Two of these cranks drive the cycloid discs of a robot reducer. Each is turned by a gear at its front end. Distances are from that end.

- Gear: 6 mm wide, from 3 to 9 mm; no play, fixed timing to the eccentrics, removable from the front
- Taper bearing cones, bore 12 mm, at 14 to 23 and 46 to 55 mm, pressed on from the ends
- Washers, 1.5 mm thick, at 23 to 24.5 and 44.5 to 46 mm, clamped by the cones
- Between them two needle bearings, bore 20 mm, 9.8 mm wide, rolling directly on the crank, 0.9 mm off axis on opposite sides
- Emergency stop: 14 kN per needle bearing, 9.7 kN per taper bearing, 10.3 N m from the gear
- About 1,480 rpm
- Both cranks must be held in phase by their rear ends during assembly
- 3,000 a year

Needles rolling on the crank need a hard skin, and the shocks want a tough core, so it is 16MnCr5, turned from bar, case hardened and ground.

The 20 mm eccentrics stand at least 3 mm proud of the 12 mm journals, enough to back the washers. A 0.4 mm radius eases each journal's corner; there 9.7 kN at 6.5 mm bends the journal to about 370 MPa. A 17 mm web, 1 mm wide, separates the eccentrics.

The gear sits on a 12-tooth, module 1 spline between two circlips. Its teeth are cut down to 11.9 mm so that the front cone slides over them. Behind it a 9.4 mm neck, just below the 9.5 mm root, lets the hob run out; torsion there is 63 MPa.

A rear tang, 10 mm across with a flat 3.5 mm from the axis, times spline and eccentrics in every machine and holds the cranks in phase at assembly.

CAD program (CadQuery, mm):

```python
"""Crankshaft, along z from its front end. Values named ..._AT count from the reducer's output face, 1.5 mm ahead of that end."""

import math
import cadquery as cq

PRESSURE_ANGLE = 20
THROW = 0.9  # the cranks' eccentricity
DRILL_POINT = 140
BREAK = 0.3  # chamfer on the tang's end and the eccentrics' outer edges
LEAD_IN = 0.5  # chamfer on a seat
TAPER_BORE = 12
TAPER_W = 10
NEEDLE_BORE = 20
GEAR_CLIP = (11.5, 1, 3.3, 1.8, 1.7, 3.3)  # DIN 471 12 x 1
CLIP_PLAY = 0.1  # a groove is so much wider than its clip
WASHER_T = 1.5
CASE_AT = 5.5
RING_Z, RING_W = 20.5, 20
RING_AT = CASE_AT + RING_Z
RING_END = RING_AT + RING_W
FRONT_CUP_AT = RING_AT - WASHER_T - TAPER_W
REAR_CUP_AT = RING_END + WASHER_T + TAPER_W
CRANK_AT = 1.5
PLANET_AT, PLANET_W = 4.5, 6
SPLINE_TEETH, SPLINE_MODULE, SPLINE_D, SPLINE_L = 12, 1, 11.9, 10.6
SPLINE_PLAY = 0  # the gears are picked to go on with a light push
RUN_OUT_D = 9.4  # a neck in which the hob runs out
CENTRE_HOLE_D, CENTRE_HOLE_L, CENTRE_CONE_D = 2, 4, 4
JOURNAL_D = TAPER_BORE + 0.012  # m5
JOURNAL_Z = FRONT_CUP_AT + 2 - CRANK_AT
ECCENTRIC_Z = RING_AT - CRANK_AT
SHOULDER_R = 0.4  # ground with journal and shoulder; the washer's chamfer clears it
WEB_D, WEB_W = 17, 1  # relief between the eccentrics
ECCENTRIC_W = (RING_W - WEB_W) / 2
ECCENTRIC_END = ECCENTRIC_Z + RING_W
JOURNAL_END = REAR_CUP_AT - CRANK_AT
TANG_D, TANG_L, TANG_FLAT = 10, 3, 3.5
CRANK_L = JOURNAL_END + TANG_L
GEAR_GROOVES = (PLANET_AT - CRANK_AT - GEAR_CLIP[1] - CLIP_PLAY, PLANET_AT - CRANK_AT + PLANET_W)
CRANK_FRONT = [(SPLINE_D, 0, LEAD_IN), (SPLINE_D, SPLINE_L), (RUN_OUT_D, SPLINE_L), (RUN_OUT_D, JOURNAL_Z), (JOURNAL_D, JOURNAL_Z, 1),
               (JOURNAL_D, ECCENTRIC_Z, -SHOULDER_R)]
CRANK_REAR = [(JOURNAL_D, ECCENTRIC_END, -SHOULDER_R), (JOURNAL_D, JOURNAL_END, LEAD_IN), (TANG_D, JOURNAL_END), (TANG_D, CRANK_L, BREAK)]


def polar(radius, angle):
    return radius * math.cos(math.radians(angle)), radius * math.sin(math.radians(angle))


def half_section(points):
    """The closed profile of a turned piece, with its chamfers and radii."""
    corners = [(p[0] / 2, p[1]) for p in points]
    section = cq.Sketch().polygon([*corners, corners[0]])
    for d, z, edge in (p for p in points if len(p) == 3):
        section.reset().vertices(cq.selectors.NearestToPointSelector((d / 2, z, 0)))
        if edge > 0:
            section.chamfer(edge)
        else:
            section.fillet(-edge)
    return section.reset()


def point_length(d):
    return d / 2 / math.tan(math.radians(DRILL_POINT / 2))


def centre_hole():
    """A centre hole with a 60 degree cone, from z = 0 up."""
    cone = (CENTRE_CONE_D - CENTRE_HOLE_D) / 2 * math.sqrt(3)
    return (
        cq.Workplane("XZ")
        .polyline([(0, 0), (CENTRE_CONE_D / 2, 0), (CENTRE_HOLE_D / 2, cone), (CENTRE_HOLE_D / 2, CENTRE_HOLE_L),
                   (0, CENTRE_HOLE_L + point_length(CENTRE_HOLE_D))])
        .close()
        .revolve(360, (0, 0, 0), (0, 1, 0))
    )


def flank(module, teeth, thinning, tip_d):
    """(radius, degrees from the tooth's middle) along an involute flank, from the base circle to the tip."""
    pressure = math.radians(PRESSURE_ANGLE)
    base = module * teeth / 2 * math.cos(pressure)
    half = (math.pi / 2 - thinning / module) / teeth + math.tan(pressure) - pressure
    last = math.sqrt((tip_d / 2 / base) ** 2 - 1)
    return [(base * math.hypot(1, roll), math.degrees(half - roll + math.atan(roll))) for roll in (last * math.sqrt(k / 6) for k in range(7))]


def tooth_gaps(module, teeth, blank_d, length, thinning):
    """What the hob takes from a blank."""
    tip_d = blank_d + 0.2
    side = flank(module, teeth, thinning, tip_d)
    root, foot, step = module * (teeth - 2.5) / 2, side[0][1], 360 / teeth
    gaps = cq.Workplane("XY").circle(blank_d / 2 + 1).moveTo(*polar(root, step / 2 - foot))
    for middle in ((k + 0.5) * step for k in range(teeth)):
        rising = [polar(r, middle - a) for r, a in side]
        falling = [polar(r, middle + a) for r, a in reversed(side)]
        gaps = (
            gaps.lineTo(*rising[0])
            .spline(rising[1:], includeCurrent=True)
            .threePointArc(polar(tip_d / 2, middle), falling[0])
            .spline(falling[1:], includeCurrent=True)
            .lineTo(*polar(root, middle + foot))
            .threePointArc(polar(root, middle + step / 2), polar(root, middle + step - foot))
        )
    return gaps.close().extrude(length)


crank = (
    cq.Workplane("XZ")
    .placeSketch(half_section([(0, 0), *CRANK_FRONT, (WEB_D, ECCENTRIC_Z), (WEB_D, ECCENTRIC_END), *CRANK_REAR, (0, CRANK_L)]))
    .revolve(360, (0, 0, 0), (0, 1, 0))
)
crank = crank.cut(
    cq.Workplane("XY")
    .box(TANG_D, TANG_D, TANG_L, centered=(False, True, False))
    .translate((-TANG_FLAT - TANG_D, 0, JOURNAL_END))
)
for x, z, outer in ((THROW, ECCENTRIC_Z, "<Z"), (-THROW, ECCENTRIC_Z + ECCENTRIC_W + WEB_W, ">Z")):
    crank = crank.union(
        cq.Workplane("XY", origin=(x, 0, z))
        .circle(NEEDLE_BORE / 2)
        .extrude(ECCENTRIC_W)
        .faces(outer)
        .edges()
        .chamfer(BREAK)  # lead-ins for the needles
    )
for z in GEAR_GROOVES:
    crank = crank.cut(
        cq.Workplane("XY", origin=(0, 0, z))
        .circle((SPLINE_D + 1) / 2)
        .circle(GEAR_CLIP[0] / 2)
        .extrude(GEAR_CLIP[1] + CLIP_PLAY)
    )
crank = crank.cut(tooth_gaps(SPLINE_MODULE, SPLINE_TEETH, SPLINE_D, SPLINE_L, SPLINE_PLAY))
crank = crank.cut(centre_hole())
crank = crank.cut(centre_hole().rotate((0, 0, 0), (1, 0, 0), 180).translate((0, 0, CRANK_L)))

result = crank
```
